Each channel of a 12-channel pipette has a greased O-ring in the top of its cylinder, with a piston running through it. This part keeps the ring in. Datum: the cylinder's top face, z = 0.

- Cylinder: PEI, with a socket Ø6.8 mm and 1.65 mm deep. The O-ring, of 1 mm cord, lies in a 1.25 mm high groove directly below. The wall round the socket is only 0.96 mm thick and mustn't crack.
- Piston: Ø5 mm, and it mustn't rub here.
- Spring: Ø7.2 mm inside, Ø8.6 mm outside. It must be 7.2 mm long between this part and a shelf at z = 8 mm, and presses with 4.4 to 5.8 N.
- The shelf has a socket, at least Ø7.17 mm, from z = 8 to 11.5 mm. It must steer the cylinder's top at rest and end its lift at 2.5 mm.
- Parts see steam at 121 °C and 70% ethanol.
- Yearly need: 60,000.

One small round shape does three jobs here: plug, spring seat and guide.

The plug is 1.65 mm long and closes the groove. Its body, 6.64 to 6.7 mm, slips into the 6.8 mm socket, and six small ribs do the gripping. Under the flange they stand 0.28 mm over the socket's diameter. They crush locally, where a full ring with that press would strain the cylinder's 0.96 mm wall all round.

The flange is 8.6 mm across, like the spring, and 0.8 mm thick, which leaves the spring its 7.2 mm. Above it a sleeve rises to 9 mm. That puts 1 mm in the shelf's socket at rest and leaves 2.5 mm to the roof. The sleeve tapers from 7.1 to 6.94 mm, so it centres the spring at its foot and runs free at the top.

The bore starts at 5.2 mm: 0.1 mm clear of the piston, yet far too narrow a gap for the cord.

PVDF bears steam and ethanol, and is ductile enough for the ribs to yield. Moulding along the axis suits 60,000 a year.

The model, in FreeCAD:

```python
"""Gland bush. Closes the gland; the cone spring bears on it, and its sleeve runs in the shelf. z = 0 lies on the cylinder."""

import FreeCAD as App
import Part
from FreeCAD import Vector

SHELF_Z0 = 94
SLEEVE_D = 7
SLEEVE_IN = 1
CYLINDER_TOP = 86
GLAND_MOUTH = 6.8
GLAND_Z1 = 84.35
CAP_FLANGE = 0.8
PISTON_D = 5


def revolved(*points):
    """A body of revolution about Z from (radius, height) corners."""
    corners = [Vector(r, 0, z) for r, z in points]
    section = Part.Face(Part.makePolygon(corners + corners[:1]))
    return section.revolve(Vector(0, 0, 0), Vector(0, 0, 1), 360)


plug, top, bore, sleeve = GLAND_Z1 - CYLINDER_TOP, SHELF_Z0 + SLEEVE_IN - CYLINDER_TOP, PISTON_D / 2 + 0.1, SLEEVE_D / 2
cap = revolved(
    (bore, plug),
    (GLAND_MOUTH / 2 - 0.08, plug),
    (GLAND_MOUTH / 2 - 0.05, 0),
    (4.3, 0),
    (4.3, CAP_FLANGE),
    (sleeve + 0.05, CAP_FLANGE),
    (sleeve - 0.03, top),
    (bore + 0.1, top),
)

# crush ribs, 0.28 tight under the flange; the first stands at -x, which keeps the cones' seams inside the wall
rib = Part.makeCone(0.5 / 2, 0.78 / 2, -plug, Vector(-(GLAND_MOUTH / 2 - 0.25), 0, plug))
ribs = [rib.rotated(Vector(0, 0, 0), Vector(0, 0, 1), 60 * i) for i in range(6)]

result = cap.multiFuse(ribs).removeSplitter()
Part.show(result)
```
